Behind the board that holds an outboard motor, a mirrored pair of brackets joins the board to two swinging arms. Design the port one, 2,000 a year.

Datum: the board's back, the middle plane, and the upper pivot's height.
- Pivots: 31 mm off the board, one 110 mm below the other.
- Upper pivot: an M8 bolt clamps this part against a sleeve end 24.8 mm from the middle plane.
- Lower pivot: this part turns on a 10 mm sleeve. A rail swings outside it, its faces 29.3 and 31.8 mm from the middle plane.
- Board bolts: M8 with 16 mm washers, 42 mm from the middle plane, level with the pivots.
- Thrust loads each bracket with about 1.1 kN toward the boat at the lower pivot and 0.75 kN away from it at the upper.
- Salt spray, no press dies.

One bend gives both faces the job needs: a cheek for the pivots and a flange for the board. The part is laser cut from 2.5 mm 316 sheet, bent to a 2.5 mm inside radius, polished and passivated.

The cheek's inner face is at 24.8 mm and its outer face at 27.3 mm, which leaves 2 mm to the rail for a thrust washer. The two pivot holes differ. The upper is 8.3 mm, so the bolt can clamp the cheek on the sleeve's end. The lower is 10.2 mm, so the cheek turns on the sleeve itself. There the load bears 1,100 / (10 × 2.5) = 44 MPa.

The flange turns outward and takes the board bolts in 9 mm holes. Their washers start 34 mm from the middle plane, 2.2 mm outside the rail. The flange is 140 mm high, 15 mm past each bolt. The cheek runs 17 mm beyond the pivots with 13 mm corners, and carries one spare 8.3 mm hole.

CAD program (CadQuery, mm):

```python
"""Carrier angle port."""

import math

import cadquery as cq

BOLT_HOLE = 8.3
FIXING_HOLE = 9  # ISO 273 clearance for the M8 board bolts
SPAN = 110
CARRIER_STANDOFF = 31
SLEEVE_HOLE = 10.2
SIDE_PLAY = 0.3
NYLON = 2
SHEET = 2.5
BEND = 2 * SHEET
ARM_WIDTH = 45
MARGIN, FLANGE_CORNER = 15, 5
CARRIER_WIDTH, BOARD_PITCH = 107, 84
FLANGE_LENGTH = SPAN + 2 * MARGIN
CARRIER_NOSE, CARRIER_CORNER, CARRIER_SPARE = 17, 13, (10, -36)
CHEEK_IN = ARM_WIDTH / 2 + NYLON + SIDE_PLAY
CHEEK_OUT = CHEEK_IN + SHEET


def flange(width, pitch):
    """The flat of a fixing flange: x outward from the middle plane, y = 0 at the upper hole."""
    root = CHEEK_IN + BEND
    return (
        cq.Workplane("YZ")
        .moveTo(root, MARGIN - FLANGE_LENGTH)
        .rect(width / 2 - root, FLANGE_LENGTH, centered=False)
        .extrude(SHEET)
        .edges("|X and >Y")
        .fillet(FLANGE_CORNER)
        .pushPoints([(pitch / 2, 0), (pitch / 2, -SPAN)])
        .circle(FIXING_HOLE / 2)
        .cutBlind(SHEET)
    )


def carrier_cheek():
    """The carrier's cheek: x from the board, y = 0 at the upper pivot."""
    spare_x, spare_y = CARRIER_SPARE
    return (
        cq.Workplane("XZ", origin=(0, CHEEK_OUT, 0))
        .moveTo(BEND, MARGIN - FLANGE_LENGTH)
        .rect(CARRIER_STANDOFF + CARRIER_NOSE - BEND, FLANGE_LENGTH, centered=False)
        .extrude(SHEET)
        .edges("|Y and >X")
        .fillet(CARRIER_CORNER)
        .pushPoints([(CARRIER_STANDOFF, 0), (CARRIER_STANDOFF + spare_x, spare_y)])
        .circle(BOLT_HOLE / 2)
        .cutBlind(SHEET)
        .pushPoints([(CARRIER_STANDOFF, -SPAN)])
        .circle(SLEEVE_HOLE / 2)
        .cutBlind(SHEET)
    )


cheek = carrier_cheek()
foot = flange(CARRIER_WIDTH, BOARD_PITCH)

inner = BEND - SHEET
diagonal = math.sqrt(0.5)
bend = (
    cq.Workplane("XY", origin=(BEND, CHEEK_IN + BEND, MARGIN))
    .moveTo(-BEND, 0)
    .threePointArc((-BEND * diagonal, -BEND * diagonal), (0, -BEND))
    .lineTo(0, -inner)
    .threePointArc((-inner * diagonal, -inner * diagonal), (-inner, 0))
    .close()
    .extrude(-FLANGE_LENGTH)
)

angle = cheek.union(bend).union(foot)

result = angle
```
